Datum: rotor axis x = 0, arm tube axis z = 0; x outward, z up; mm.
- Carries a drone's motor on its arm, houses the speed controller and takes away its heat.
- Arm tube: 40 round, ends at x = 30, with a slot of 28 x 18 on top at x = 0 for the leads.
- A lower clamp closes from below, x = -50 to 42, its face at z = -0.5, with 4.5 holes at (±26, ±25.5).
- Controller: 106 x 39 x 10, centred at x = -23, bedded in thermal silicone; leads leave downward at x = 0.
- A flat lid lies at z = 44. The motor above it has M4 threads at (±11, ±28), and its M4 x 30 screws come from below. A lead cover needs M3 threads at (-82, ±24.5).
- Thrust 245 N, torque 10 N·m at peak.
- Spray, dust, 0 to 40 °C.
- 2,400 a year.

This is a box, a saddle and a heat sink in one, with many bosses. At 2,400 a year that is a die casting. A380 fills 2.5 mm walls and conducts the controller's heat to the air.

The box is 130 x 60 mm and open at the top, so one core forms the inside. Its floor is at z = 23, just above the tube, and the inner 28.5 mm of the controller bed flat on it. Below, a saddle of 20 mm radius fits the tube. From x = -47.5 outward the core takes the floor away down to the saddle's round back, so the section stays thin and cools evenly. There the gap under the controller grows from 0.5 mm at the crown to 9 mm at the sides. Thermal silicone must fill it, clear of the lead slot, or most of the controller lies over air and sheds little heat. Outer walls have 1.5° of draft, bosses 1° outside.

Four bosses at (±26, ±25.5) run down to z = 0.5, which leaves 1 mm to the clamp, so the screws squeeze the tube and not the castings. Four more let the motor's screws pass from below, so the motor comes off whole. A slot in the floor meets the tube's. Only holes and threads are machined, and paint keeps spray off.

The model, in CadQuery:

```python
"""Pod housing."""

import math
import cadquery as cq

PITCH = {3: 0.5, 4: 0.7, 5: 0.8, 6: 1.0}  # ISO 261 coarse threads
CLEAR = {3: 3.4, 4: 4.5, 5: 5.5}  # ISO 273 medium clearance holes


def tan(angle):
    return math.tan(math.radians(angle))


def grid(xs, ys):
    return [(x, y) for x in xs for y in ys]


def pair(size, middle=0):
    return (middle - size, middle + size)


TUBE_D = 40
POD_IN, POD_OUT, POD_W, POD_BOTTOM, POD_TOP, POD_WALL = -88, 42, 60, 20.5, 44, 2.5
CLAMP_IN = -50
CLAMP_D = 46
CLAMP_GAP = 0.5
EAR_X = 26
EAR_Y = 25.5
POD_BOSSES = grid(pair(EAR_X), pair(EAR_Y))
MOTOR_SCREWS, MOTOR_BOSS_D = grid(pair(11), pair(28)), 9.6  # from below, so that the motor comes off whole
LEAD_SLOT_X = 0
LEAD_SLOT = (28, 18)
COVER_SCREWS = grid([-82], pair(24.5))
DIE_DRAFT = 1.5


def pad(length, width, radius, x, z, depth, draft):
    """A block with round corners, drafted downwards from z."""
    outline = cq.Sketch().rect(length, width).vertices().fillet(radius)
    top = cq.Plane(origin=(x, 0, z), xDir=(1, 0, 0), normal=(0, 0, -1))
    return cq.Workplane(top).placeSketch(outline).extrude(depth, taper=draft)


def span(start, end, width, radius, z, depth, draft):
    return pad(end - start, width, radius, (start + end) / 2, z, depth, draft)


def rod(start, end, d):
    return cq.Workplane("YZ", origin=(start, 0, 0)).circle(d / 2).extrude(end - start)


def at_points(solid, points, z):
    return cq.Workplane("XY", origin=(0, 0, z)).pushPoints(points).eachpoint(lambda loc: solid.moved(loc), True)


def taper_pins(points, d, length, draft):
    """Drafted pins that hang from the top of the pod."""
    pin = cq.Solid.makeCone(d / 2, d / 2 - length * tan(draft), length, cq.Vector(0, 0, 0), cq.Vector(0, 0, -1))
    return at_points(pin, points, POD_TOP)


def drilled(points, z, way, d, depth, mouth=()):
    """What drills and taps take away; way is 1 for up and -1 for down."""
    r = d / 2
    section = [(0, 0), *(mouth or [(r, 0)]), (r, depth), (0, depth + r * tan(31))]
    tool = cq.Workplane("XZ").polyline([(u, way * v) for u, v in section]).close().revolve(360, (0, 0, 0), (0, 1, 0))
    return at_points(tool.val(), points, z)


def tapped(points, z, way, size, length):
    lead = PITCH[size]
    d = size - lead
    mouth = [(size / 2, 0), (size / 2, length), (d / 2, length)]
    return drilled(points, z, way, d, length + 3 * lead, mouth)


tube = rod(POD_IN, POD_OUT, TUBE_D)

room = (
    span(POD_IN + POD_WALL, POD_OUT - POD_WALL, POD_W - 2 * POD_WALL, 3, POD_TOP, POD_TOP - POD_BOTTOM - POD_WALL, 2)
    .union(span(CLAMP_IN + POD_WALL, POD_OUT - 2 * POD_WALL, CLAMP_D - 3, 2, POD_BOTTOM + POD_WALL, 9, 3))
    .cut(rod(CLAMP_IN, POD_OUT, TUBE_D + 2 * POD_WALL))
    .cut(taper_pins(MOTOR_SCREWS + COVER_SCREWS, 8.4, 32, -2))
    .union(pad(*LEAD_SLOT, 6, LEAD_SLOT_X, POD_BOTTOM + POD_WALL, 8, 3))
    .cut(tube)
)

casting = (
    span(POD_IN, POD_OUT, POD_W, 5, POD_TOP, POD_TOP - POD_BOTTOM, DIE_DRAFT)
    .union(span(CLAMP_IN, POD_OUT - 1, CLAMP_D + 2, 2, POD_BOTTOM, POD_BOTTOM - CLAMP_GAP, DIE_DRAFT))
    .union(taper_pins(POD_BOSSES, 10.2, POD_TOP - CLAMP_GAP, 1))
    .union(taper_pins(MOTOR_SCREWS, MOTOR_BOSS_D, POD_TOP - POD_BOTTOM, 1))
    .cut(tube)
    .cut(room)
)

result = (
    casting
    .cut(tapped(POD_BOSSES, CLAMP_GAP, 1, 4, 11.5))
    .cut(tapped(COVER_SCREWS, POD_TOP, -1, 3, 7.5))
    .cut(drilled(MOTOR_SCREWS, POD_TOP, -1, CLEAR[4], POD_TOP - POD_BOTTOM + 1))
)
```
